At the rear of a stand-up truck, one part must close the step below the driver's floor and carry the equipment door beside the way in. Heights are from the ground, widths to the right of the centre line. The tail's deck plate is at 245 mm and the floor's top at 296 mm; the step runs from a dividing wall's face at 76 mm to the body's corner at 440 mm. The door weighs about 30 kg, with its centre some 330 mm from the hinge line. Its two hinges are held by M6 screws 102 mm out, at 452, 508, 1,052 and 1,108 mm. The body's right wall is at 589 mm, and at least 460 mm must stay open for the driver. The sloping deck above leaves 1,217 mm. A spring bumper's top plate, at 247 to 250 mm, may end its stroke against the part. 100 a year.

Step riser and door post lie in the same plane, so one L-shaped plate serves as both and keeps the hinges true to the body. It is laser-cut from 6 mm S235 and not bent.

The riser is 364 mm long and 51 mm high, from the deck plate to flush with the floor. Its lower edge lies just below the bumper's top plate, so the bumper meets solid steel.

The post is only 48 mm wide and leaves 465 mm for the driver. Welded along the dividing wall, it does not have to stand by itself. The door pulls on the upper hinge with about 30 × 9.81 × 330 / 600 = 160 N, which M6 threads in 6 mm of steel hold easily.

The inner corner between riser and post has a 20 mm radius, since a notch there would start a crack. The post stops at 1,215 mm, just under the deck. All edges that feet and hands meet are ground off before painting.

CAD program (CadQuery, mm):

```python
"""Step frame."""

import cadquery as cq

BODY_REAR = 1695
PANEL_T = 6
TAIL_TOP = 245
DIVIDER_Y = 64
DIVIDER_T = 12
FLOOR_Z = 290
ENTRY_Y = 440
DIVIDER_FACE = DIVIDER_Y + DIVIDER_T
FLOOR_TOP = FLOOR_Z + PANEL_T
HINGE_Y = 72
HINGES_Z = (480, 1080)


def cross(x=0):
    """Seen from behind: y, z. Extrudes toward +x."""
    return cq.Workplane("YZ", origin=(x, 0, 0))


HINGE_HOLES = (-28, 28)


def make_step_frame():
    """Riser of the step, and the post that the door hangs on."""
    y = DIVIDER_FACE
    return (
        cross(BODY_REAR - PANEL_T)
        .polyline([(y, TAIL_TOP), (ENTRY_Y, TAIL_TOP), (ENTRY_Y, FLOOR_TOP), (y + 48, FLOOR_TOP), (y + 48, 1215), (y, 1215)])
        .close()
        .extrude(PANEL_T)
        .edges("|X")
        .edges(cq.selectors.BoxSelector((BODY_REAR - PANEL_T, y + 47, FLOOR_TOP - 1), (BODY_REAR, y + 49, 1216)))
        .fillet(20)
        .copyWorkplane(cross(BODY_REAR))
        .pushPoints([(HINGE_Y + 30, z + k) for z in HINGES_Z for k in HINGE_HOLES])
        .hole(6, PANEL_T)
    )


result = make_step_frame()
```
